- Centre section of a small servo's case; 30,000 yearly; dew, dust, grease. Datum: footprint centre, underside; x toward the lead.
- Outline 23.2 × 9.1. Cover joins at z 7.0 (7.9 wide inside), top at 17.8 (mouth 7.7 wide, 8.08 round at x 7.0). 1.0 screws at ±10.55, ±3.5.
- Motor 8.0 × 12 at x -6.8: front z 14.8, boss 3.0, locating hole 1.0 at y 2.6.
- Gear pins: 1.0 at x -2.6, foot 14.8; 1.2 at x 2.0, foot 13.1. Gears start at 16.05 and 16.85.
- Output, x 7.0: journal 2.37, z 14.05–16.75, 39 N; wheel from 20.55, pushed down by the arm; 50° lug, radius 2.15–3.05, down to 16.85, stopped at ±80°, 106 N.
- Sensor below it: 6.0 square, top 14.1.
- Board top 2.7, 1.1 notches at 7.0, ±3.7; flat 1.1 lead leaves through a 3.6 slot.

Motor, gear pins, output hub and sensor have to line up, so one moulding carries all four axes. An 8 mm motor in a 9.1 mm case leaves a wall of 0.46 mm, which asks for easy-flowing, unfilled PA6, injection moulded.

The deck is 1.0 mm thick. Its pin holes are 0.02 mm tight, and the long pin stands 3.75 mm deep. These holes and the 2.40 mm journal bore are cored small and reamed together after the nylon has taken up moisture.

A tower rises under the output wheel. Its inner sleeve takes thrust. The ends of its arc groove stop the lug over 0.9 × 3.4 mm: 106 N gives 35 MPa.

Below, a 6.18 mm bay keys the sensor on four sides, and a peg enters the motor's locating hole. Fins press on the board, with pegs in its notches. A tongue leaves 0.85 mm for the 1.1 mm lead and so grips it. Lips 1.0 mm high guide cover and top.

The bay's corners at the lead end are rounded to 0.9 mm. Corners of 0.5 mm would come within 0.23 mm of the two screw holes there, too thin to fill reliably; 0.9 mm leaves 0.39 mm and still clears the sensor, whose own corners are 1.0 mm.

The model, in build123d:

```python
"""Middle case."""

import math
from build123d import *

LENGTH = 23.2
WIDTH = 9.1
CORNER_R = 0.5
DRAFT = 0.5
LOWER_SEAM = 7.0
UPPER_SEAM = 17.8
NOTCH_WIDTH, TONGUE_SET_BACK = 3.6, 0.2
WALL, COVER_WALL, RIB, INSIDE_R, LIP, LIP_PLAY = 0.7, 0.6, 0.6, 0.15, 1.0, 0.06
ROOM_HALF, COVER_HALF, ROOM_END = WIDTH / 2 - WALL, WIDTH / 2 - COVER_WALL, 10.75
DECK, DECK_THICK = 15.8, 1.0  # top of the gear deck
DECK_UNDER = DECK - DECK_THICK
BOSS_R = 1.1
BOSS_H = 0.25
WELL_END, LIP_FROM, LOWER_ROOM, POT_PLAY = 4.9, -2.5, 6.8, 0.09  # the potentiometer's play at the mouth of its bay
FIN_FROM = 3.4
FIN_TO = 8.6
PEG_X = 7.0
PEG_D = 1.0
PEG_H = 1.4
LEAD_GRIP, LEAD_TOOTH = 0.25, 0.15  # by which the tongue pinches the lead, and its tooth kinks it
SCREW_HOLE = 1.1
SCREWS = [(sx * 10.55, sy * 3.5) for sx in (-1, 1) for sy in (-1, 1)]
STAGES = [(0.2, 10, 32, 0.5), (0.2, 11, 35, 0.5), (0.2, 11, 35, 0.8), (0.2, 11, 35, 1.5), (0.25, 11, 29, 2.5)]
WHEEL_GAP = 0.3
CENTRES = [module * (pinion + wheel) / 2 for module, pinion, wheel, _ in STAGES]
OUTPUT_X = 7.0
PIN_B_X = OUTPUT_X - CENTRES[4]
PIN_A_X = PIN_B_X - CENTRES[1]
MOTOR_X = PIN_A_X - CENTRES[0]
WHEEL_Z = [DECK + BOSS_H + WHEEL_GAP * n + sum(stage[3] for stage in STAGES[:n]) for n in range(5)]  # undersides
PIN_A_D = 1.0
PIN_A_FOOT = DECK_UNDER
PIN_B_D = 1.2
PIN_B_FOOT = 13.1
DECK_GRIP = 0.02
DECK_HOLES = [(PIN_A_X, PIN_A_D - DECK_GRIP, WHEEL_Z[0], PIN_A_FOOT), (PIN_B_X, PIN_B_D - DECK_GRIP, WHEEL_Z[1], PIN_B_FOOT)]
BEARING_WELL = 8.08
HUB_BORE = 2.4
HUB_BOSS_TOP = 16.6
SLEEVE_BORE, SLEEVE_R, OUTPUT_FLOAT = 2.8, 2.05, 0.1  # thrust sleeve round the hub
LUG_SPAN = 50
STOP_ANGLE = 80
THRUST_Z, TOWER_TOP = WHEEL_Z[4] - OUTPUT_FLOAT, WHEEL_Z[4] - WHEEL_GAP
MOTOR_LENGTH = 12.0
MOTOR_POCKET = 8.18
MOTOR_SEAT = 3.02
MOTOR_KEY_Y = 2.6
MOTOR_KEY_D = 0.94
MOTOR_KEY_H = 0.6
POT_SIDE, POT_R, POT_H, POT_TOP = 6.0, 1.0, 3.4, 14.1
FILM_THICK = 0.1
BOARD_HALF = 3.7
BOARD_END = 10.5
BOARD_TOP = DECK_UNDER - MOTOR_LENGTH - FILM_THICK
CORE_D = 1.1
ON_BASE = (Align.CENTER, Align.CENTER, Align.MIN)
HANGING = (Align.CENTER, Align.CENTER, Align.MAX)


def level(z):
    return Plane.XY.offset(z)


def polar(radius, degrees):
    return radius * math.cos(math.radians(degrees)), radius * math.sin(math.radians(degrees))


def span(x0, x1, width, mode=Mode.ADD):
    """A rectangle from x0 to x1, centred in y."""
    with Locations(((x0 + x1) / 2, 0)):
        Rectangle(x1 - x0, width, mode=mode)


def ring_sector(inner, outer, half_angle):
    """Part of a ring, to both sides of +x."""
    with BuildSketch() as sector:
        Polygon((0, 0), *[polar(2 * outer, k * half_angle / 2) for k in range(-2, 3)], align=None)
        Circle(outer, mode=Mode.INTERSECT)
        Circle(inner, mode=Mode.SUBTRACT)
    return sector.sketch


def drafted(plan, to, angle=DRAFT, mode=Mode.ADD, radius=0):
    """Extrudes a level sketch to a height, rounding its corners. Its sides lean in on the way; out, if the angle is negative."""
    for face in plan.sketch.faces():
        start = face.center().Z
        if radius:
            face = face.fillet_2d(2 * radius, face.vertices())
        prism = Solid.extrude(face, (0, 0, to - start))
        sides = [side for side in prism.faces() if abs(side.normal_at().Z) < 0.5]
        prism = prism.draft(sides, Plane((0, 0, start), z_dir=(0, 0, to - start)), angle)
        if radius:
            prism = prism.fillet(radius, prism.edges().filter_by_position(Axis.Z, to - 0.01, to + 0.01))
        add(prism, mode=mode)


def gear_room(inset=0.0):
    """Plan of the top case's mouth; the bearing passes up through its wider end."""
    with BuildSketch() as plan:
        with Locations(((MOTOR_X + OUTPUT_X) / 2, 0)):
            SlotCenterToCenter(OUTPUT_X - MOTOR_X, 2 * (ROOM_HALF - inset))
        with Locations((OUTPUT_X, 0)):
            Circle(BEARING_WELL / 2 - inset)
    return plan.sketch


mouth, groove = gear_room(LIP_PLAY), ring_sector(SLEEVE_R, ROOM_HALF - WALL, STOP_ANGLE + LUG_SPAN / 2)
bay, lip_width, foot = POT_SIDE + 2 * POT_PLAY, 2 * (COVER_HALF - LIP_PLAY), BOARD_TOP + CORE_D - LEAD_GRIP
with BuildPart() as case:
    with BuildSketch(level(LOWER_SEAM)) as skin:
        RectangleRounded(LENGTH, WIDTH, CORNER_R)
    drafted(skin, UPPER_SEAM)
    # Gear well, and a lip round each of its ends that guides the top case on
    with BuildSketch(level(UPPER_SEAM)) as lips:
        add(mouth)
        span(MOTOR_X, WELL_END, WIDTH, Mode.SUBTRACT)
    drafted(lips, UPPER_SEAM + LIP, 3)
    with BuildSketch(level(UPPER_SEAM + LIP)) as well:
        with Locations((MOTOR_X, 0)):
            Circle(ROOM_HALF - WALL)
        span(MOTOR_X - 0.5, WELL_END + 0.3, 2 * ROOM_HALF)
        span(PIN_B_X, OUTPUT_X - 0.5, 2 * (ROOM_HALF - LIP))
    drafted(well, DECK, mode=Mode.SUBTRACT, radius=INSIDE_R)
    # Tower: the sleeve in its middle takes the output's thrust, and the ends of its arc groove stop the lug
    with BuildSketch(level(THRUST_Z)) as tower:
        with Locations((OUTPUT_X, 0)):
            Circle(ROOM_HALF - 0.05)
        with Locations((PIN_B_X, 0)):
            Circle(ROOM_HALF, mode=Mode.SUBTRACT)
        span(MOTOR_X, WELL_END, WIDTH, Mode.SUBTRACT)
    drafted(tower, DECK, -DRAFT)
    with BuildSketch(level(THRUST_Z)) as track:
        with Locations((OUTPUT_X, 0)):
            add(groove)
    drafted(track, DECK, mode=Mode.SUBTRACT)
    with BuildSketch(level(TOWER_TOP)) as under_teeth:
        with Locations((OUTPUT_X, 0)):
            Circle(WIDTH / 2)
            Circle(SLEEVE_R + 0.3, mode=Mode.SUBTRACT)
    extrude(under_teeth.sketch, amount=WHEEL_GAP, mode=Mode.SUBTRACT)
    # Boss in which the output's hub runs. Above it the sleeve is clear of the hub, and open toward the wheels
    with BuildSketch(level(HUB_BOSS_TOP)) as hub_boss:
        with Locations((OUTPUT_X, 0)):
            Circle(SLEEVE_R - 0.05)
    drafted(hub_boss, DECK, -DRAFT)
    with BuildSketch(level(THRUST_Z)) as relief:
        with Locations((OUTPUT_X, 0)):
            Circle(SLEEVE_BORE / 2)
        span(WELL_END, OUTPUT_X, 2 * BOSS_R)
    drafted(relief, HUB_BOSS_TOP, mode=Mode.SUBTRACT)
    # Motor pocket and the room beside it; a rib on the pocket's wall lies under the short pin
    with BuildSketch(level(LOWER_SEAM)) as rooms:
        span(PIN_A_X - 0.8, FIN_FROM, LOWER_ROOM)
        with Locations((PIN_A_X, 0)):
            Circle(BOSS_R - 0.1, mode=Mode.SUBTRACT)
        with Locations((MOTOR_X, 0)):
            Circle(MOTOR_POCKET / 2 + RIB, mode=Mode.SUBTRACT)
            Circle(MOTOR_POCKET / 2)
    drafted(rooms, DECK_UNDER, mode=Mode.SUBTRACT)
    # Bay that keys the potentiometer on all four sides; its corners are round enough to leave a wall to the screw holes
    with BuildSketch(level(LOWER_SEAM)) as pot_bay:
        with Locations((OUTPUT_X, 0)):
            RectangleRounded(bay, bay, POT_R - 0.1)
        span(PIN_B_X, OUTPUT_X, bay)
    drafted(pot_bay, POT_TOP, mode=Mode.SUBTRACT)
    with BuildSketch(level(DECK_UNDER)) as cross_wall:
        span(PIN_B_X + BOSS_R, OUTPUT_X - POT_SIDE / 2 - 0.02, 2 * ROOM_HALF)
    drafted(cross_wall, POT_TOP - POT_H)
    with BuildSketch(level(DECK_UNDER)) as pin_cup:
        with Locations((PIN_B_X, 0)):
            Circle(BOSS_R + 0.2)
    drafted(pin_cup, PIN_B_FOOT - 1)
    # Bosses under the first two gears, and the holes on whose floors the pins stand
    for x, size, top, floor in DECK_HOLES:
        with BuildSketch(level(DECK)) as boss:
            with Locations((x, 0)):
                Circle(BOSS_R)
        drafted(boss, top, 2)
        with Locations((x, 0, top)):
            CounterSinkHole(size / 2, size / 2 + 0.06, top - floor, 60)
    # Seat of the motor's boss, the peg that clocks the motor, and the hub's bore
    with Locations((MOTOR_X, 0, DECK_UNDER)):
        Cylinder(MOTOR_SEAT / 2, DECK_THICK, align=ON_BASE, mode=Mode.SUBTRACT)
    with Locations((MOTOR_X, MOTOR_KEY_Y, DECK_UNDER)):
        Cylinder(MOTOR_KEY_D / 2, MOTOR_KEY_H, align=HANGING)
    chamfer(case.edges(Select.LAST).sort_by(Axis.Z)[0], 0.15)
    with Locations((OUTPUT_X, 0, HUB_BOSS_TOP)):
        CounterSinkHole(HUB_BORE / 2, HUB_BORE / 2 + 0.08, HUB_BOSS_TOP - POT_TOP, 60)
    # Lips on the broad walls that locate the cover
    with BuildSketch(level(LOWER_SEAM)) as lower_lips:
        span(LIP_FROM, FIN_FROM + WALL, lip_width - 0.02)
        Rectangle(LENGTH, LOWER_ROOM, mode=Mode.SUBTRACT)
    drafted(lower_lips, LOWER_SEAM - LIP, 2)
    # Fins that hold the board down on the cover's shelves; their pegs guide it on and take a pull on the lead
    with BuildSketch(level(LOWER_SEAM)) as fins:
        span(FIN_FROM, FIN_TO, lip_width)
        Rectangle(LENGTH, bay, mode=Mode.SUBTRACT)
    drafted(fins, BOARD_TOP)
    with BuildSketch(level(BOARD_TOP)) as pegs:
        with Locations((PEG_X, 0)), GridLocations(0, 2 * BOARD_HALF, 1, 2):
            Circle(PEG_D / 2)
        Rectangle(LENGTH, lip_width - 0.1, mode=Mode.INTERSECT)
    drafted(pegs, BOARD_TOP - PEG_H, 1)
    chamfer(case.edges().group_by(Axis.Z)[0], 0.15)
    # Tongue that closes the notch and pinches the lead on board and sill; its tooth kinks the lead between the two
    with BuildSketch(level(LOWER_SEAM)) as tongue:
        span(OUTPUT_X + bay / 2, LENGTH / 2 - TONGUE_SET_BACK, NOTCH_WIDTH - 0.15)
    drafted(tongue, foot)
    fillet(case.edges().filter_by_position(Axis.Z, foot - 0.01, foot + 0.01).sort_by(Axis.X)[-1], 0.2)
    with BuildSketch(Plane.XZ) as tooth:
        with Locations(((BOARD_END + ROOM_END) / 2, foot - LEAD_TOOTH / 2)):
            Trapezoid(4 * LEAD_TOOTH, LEAD_TOOTH, 45, rotation=180)
    extrude(tooth.sketch, amount=1.5 * CORE_D, both=True)
    # Screw holes, drafted from both ends
    with BuildSketch(level((LOWER_SEAM + UPPER_SEAM) / 2)) as holes:
        with Locations(*SCREWS):
            Circle(SCREW_HOLE / 2)
    for seam in (LOWER_SEAM, UPPER_SEAM):
        drafted(holes, seam, -DRAFT, Mode.SUBTRACT)

result = case.part
```
